Under an underwater vehicle hangs a tool module whose deck, 117 mm wide with its top at z = 138, needs a guard round the sides and below from y = 90 to its end at y = 544, staying above z = 60; the deck has M3 threads in its edges at y = 105, 280 and 520, z = 135.5, and 18 mm wide feet stick out at y = 440. Resin cartridges 46 mm high enter from both sides at z = 101 between y = 225 and 375, and a bulkhead inside reaches down to z = 69. Through the floor move a 28 mm square nozzle at (0, 400), which with its wiper and the screws of its blade reaches from y = 384 to 418.4, with a screw head out to x = −25.5, a 50 mm brush at (0, 468) and a 40 mm shoe at (0, 518), while a 26 mm camera looks out at (36, 438); 30 a year, in sea water.

The guard only keeps leads, the pipe and a passing hand off the mechanism, so it is a U of 1.5 mm sheet, laser cut flat with all its openings and bent twice. 5052-H32 stands sea water and takes a bend radius equal to its thickness.

It is 120 mm wide outside, so its walls lie against the deck's edges. The floor's inner face is at z = 67.5, 1.5 mm under the bulkhead. The walls rise to z = 142 and have 22 mm notches for the feet.

Side windows of 164 × 50 mm leave 2 mm above and below a cartridge. In the floor, brush and shoe have 3 mm at the sides. The shoe's opening runs out to the rear end, as only a 3 mm strip would remain there. The nozzle's opening is shifted 5 mm towards its screw head. Six slots let water drain.

The openings also let fingers in. The raised brush, its wires ending at z = 70, is only 4 mm inside its 56 mm hole, and through an empty side window a hand reaches the rods that press out the resin. So the vehicle's main switch must be at OFF before anyone reaches under the module or, once the rods have run back, changes a cartridge.

The model, in CadQuery:

```python
"""Cover."""

import cadquery as cq

DECK_Z, CHASSIS_T, KEEL_Z, COVER_T, COVER_W, COVER_TOP, COVER_BEND = 138, 5, 66, 1.5, 120, 142, 1.5
MODULE_END = 544
FOOT_Y = (26, 440)
HEAD_TO = 90
COVER_SCREW_Y = (105, 280, 520)
RESIN_Z = 101
COVER_WINDOW = (220, 384, 50, 4)
MIXER_Y = 400
BRUSH_Y = 468
TOOL_CAMERA_AT = (36, 438)
BRUSH_D = 50
SHOE_D = 40

CHASSIS_W = COVER_W - 2 * COVER_T
COVER_SPOTS = [(y, DECK_Z - CHASSIS_T / 2) for y in COVER_SCREW_Y]
COVER_FROM, COVER_NOTCH = HEAD_TO + 0.5, (22, 11)
COVER_DRAINS = [(x, y) for x in (-30, 0, 30) for y in (140, 200)]


def channel(width, bottom, radius):
    """A block as long as the cover, with its two lower long edges rounded."""
    return (
        cq.Workplane("XY", origin=(0, COVER_FROM, bottom))
        .box(width, MODULE_END - COVER_FROM, COVER_TOP - KEEL_Z, centered=(True, False, False))
        .edges("|Y and <Z")
        .fillet(radius)
    )


def cover_floor_holes():
    floor = cq.Workplane("XY", origin=(0, 0, KEEL_Z))
    # the nozzle with its thumb screw
    mixer = floor.center(-5, MIXER_Y).rect(46, 42).extrude(COVER_T).edges("|Z").fillet(5)
    brush = floor.center(0, BRUSH_Y).circle(BRUSH_D / 2 + 3).extrude(COVER_T)
    shoe_length = MODULE_END - BRUSH_Y + 1
    shoe = floor.center(0, BRUSH_Y + shoe_length / 2).rect(SHOE_D + 6, shoe_length).extrude(COVER_T)
    camera = floor.center(*TOOL_CAMERA_AT).circle(14).extrude(COVER_T)
    drains = floor.pushPoints(COVER_DRAINS).slot2D(36, 5, 90).extrude(COVER_T)
    return mixer.union(brush.union(shoe)).union(camera).union(drains)


cover = channel(COVER_W, KEEL_Z, COVER_BEND + COVER_T).cut(channel(CHASSIS_W, KEEL_Z + COVER_T, COVER_BEND))
cover = cover.cut(cover_floor_holes())

notch = cq.Workplane("XY", origin=(0, FOOT_Y[1], COVER_TOP - COVER_NOTCH[1])).box(
    200, *COVER_NOTCH, centered=(True, True, False)
)
cover = cover.cut(notch)

start, end, high, r = COVER_WINDOW
window = (
    cq.Workplane("YZ", origin=(0, (start + end) / 2, RESIN_Z))
    .rect(end - start, high)
    .extrude(COVER_W, both=True)
    .edges("|X")
    .fillet(r)
)
cover = cover.cut(window)

screws = cq.Workplane("YZ").pushPoints(COVER_SPOTS).circle(3.4 / 2).extrude(COVER_W, both=True)
cover = cover.cut(screws)

result = cover
```
